We need the anchorage under each mooring cleat of a small harbour boat. The cleat stands on a 5 mm ASA deck, and this part sits against the deck's underside, inside a sealed hull.

Take the middle of the cleat's screw pattern as datum. Four M5 × 16 countersunk screws come down at 84 mm centres across the boat and 22 mm along it, through the cleat's 4 mm base and the deck. The flat underside ends 25 mm from the datum toward the hull's end, where the deck curves down.

Design for a 500 N line pull in any horizontal direction, 30 mm above the deck. Salt water stands on deck and must not reach the hull along the screws. Nobody can hold a nut once the hull is closed. Eighty a year.

Water must not follow the screws and no one can reach a nut, so the threads belong in the part and must be blind. I saw it from 15 mm 6061 flat bar, drill and tap it in a jig, anodise it and bond it to the deck.

The screws reach 16 − 4 − 5 = 7 mm into it. I thread 8.5 mm deep, and the drill point still leaves about 4 mm of metal below.

A pull along the boat is the worst: 500 N × 30 mm = 15 N m. Over the 22 mm pitch that is 680 N, shared by two screws, which 7 mm of M5 thread in aluminium carries easily. The pull draws the bar up against the deck, so the bond is not peeled.

At 110 × 40 mm the bar spreads the load well past the screws, and its 20 mm half-width stays on the flat.

The part in OpenSCAD (millimetres):

```openscad
// Cleat plate.

$fn = 96;

SIDES = [1, -1];  // starboard, port
ENDS = [1, -1];  // bow, stern
THREAD = 5;
PITCH = 0.8;
RUN_OUT = 1.6;  // pitches of drilled hole beyond a blind thread
BACKING_T = 15;
BLIND = 8.5;  // depth of the threads that must let no water through
CLEAT_HOLES = [84, 22];
CLEAT_PLATE = [110, 40, BACKING_T];
eps = 0.01;

// A blind thread below z = 0, and the drilled hole that runs on beyond it.
module tap_room(d, depth) {
    core = d - PITCH;
    floor_z = depth + RUN_OUT * PITCH;
    rotate_extrude()
        polygon([
            [0, eps],
            [0, -floor_z - 0.3 * core],
            [core / 2, -floor_z],
            [core / 2, -depth],
            [d / 2, -depth],
            [d / 2, eps]
        ]);
}

// Bonded inside the hull. Its threads are blind, so that no water follows the screws.
module backing_bar(size, holes, d, depth) {
    difference() {
        translate([-size.x / 2, -size.y / 2, 0])
            cube(size);
        for (i = SIDES, j = ENDS)
            translate([i * holes.x / 2, j * holes.y / 2, size.z])
                tap_room(d, depth);
    }
}

backing_bar(CLEAT_PLATE, CLEAT_HOLES, THREAD, BLIND);
```
